We need the sliding support that holds a loaded lever at standing height. Distances are forward from the upright's centre. The bar runs fore and aft in a sleeve with a 25.4 mm bore, whose end faces are 42.5 mm either side of the centre. Pulled out, it must carry 4.4 kN from a flat striker 20 mm wide, centred at 175 mm. Pushed back, nothing on it may reach beyond 130 mm, or the lever hits it. The user works it with one hand, with a rubber grip, 32 mm across, that takes 111 mm of 25 mm bar. A sprung ball, 4.5 mm across, presses on its left flank at the sleeve's centre and should hold it at both ends of the travel. The bar must not come out of the sleeve. 1,500 a year.

Pulled out, the bar is a cantilever: 4,400 N x 132 mm on a 25 mm round is 380 MPa. Ordinary structural steel would yield, so it is 42CrMo4, hardened to a yield near 1,050 MPa.

It is bent while soft, at a 28 mm radius, so that the handle hangs down 142 mm and leaves enough straight for the grip. The handle's axis is at 243 mm when out; a 150 mm stroke brings it to 93 mm, and the grip to 109. The bend starts at 215 mm, clear of the striker.

Two M6 holes take screws whose heads meet the sleeve's faces and end the travel. Two drilled dimples, 1.4 mm deep and 150 mm apart, take the ball. They are on the flank, where vertical bending leaves the bar unstressed. Both ends are chamfered for the sleeve and the grip.

The part in CadQuery (millimetres):

```python
"""Catch bar, pulled out. x runs rearward from the upright's centre, so distances forward are negative; z is up from the bar's axis."""

from math import radians, tan
import cadquery as cq

CHAMFER = 0.5
ROD = 25
SLEEVE_L = 85
CATCH_X, CATCH_END, CATCH_R, CATCH_DROP, CATCH_TRAVEL = -243, 62, 28, 142, 150
CATCH_REAR = SLEEVE_L / 2 + 5  # the screws whose heads end its travel
CATCH_FRONT = -CATCH_REAR - CATCH_TRAVEL
DIMPLE_D, DIMPLE_DEEP, DRILL_POINT = 5, 1.4, 118  # one for each end of the travel, in the flank, where bending leaves the bar unstressed

path = (
    cq.Workplane("XZ")
    .moveTo(CATCH_X, -CATCH_DROP)
    .lineTo(CATCH_X, -CATCH_R)
    .tangentArcPoint((CATCH_R, CATCH_R))
    .lineTo(CATCH_END, 0)
)

bar = (
    cq.Workplane("XY", origin=(CATCH_X, 0, -CATCH_DROP))
    .circle(ROD / 2)
    .sweep(path)
    .faces("%PLANE")
    .edges()
    .chamfer(CHAMFER)
)

screw_holes = (
    cq.Workplane("XY")
    .pushPoints([(CATCH_FRONT, 0), (CATCH_REAR, 0)])
    .circle(6 / 2)  # M6
    .extrude(ROD, both=True)
)
bar = bar.cut(screw_holes)

tip = ROD / 2 - DIMPLE_DEEP
mouth = tip + DIMPLE_D / 2 / tan(radians(DRILL_POINT / 2))
dimple = (
    cq.Workplane("XY")
    .polyline([(0, tip), (DIMPLE_D / 2, mouth), (0, mouth)])
    .close()
    .revolve(360, (0, 0, 0), (0, 1, 0))
)
for x in (0, -CATCH_TRAVEL):
    bar = bar.cut(dimple.translate((x, 0, 0)))

result = bar
```
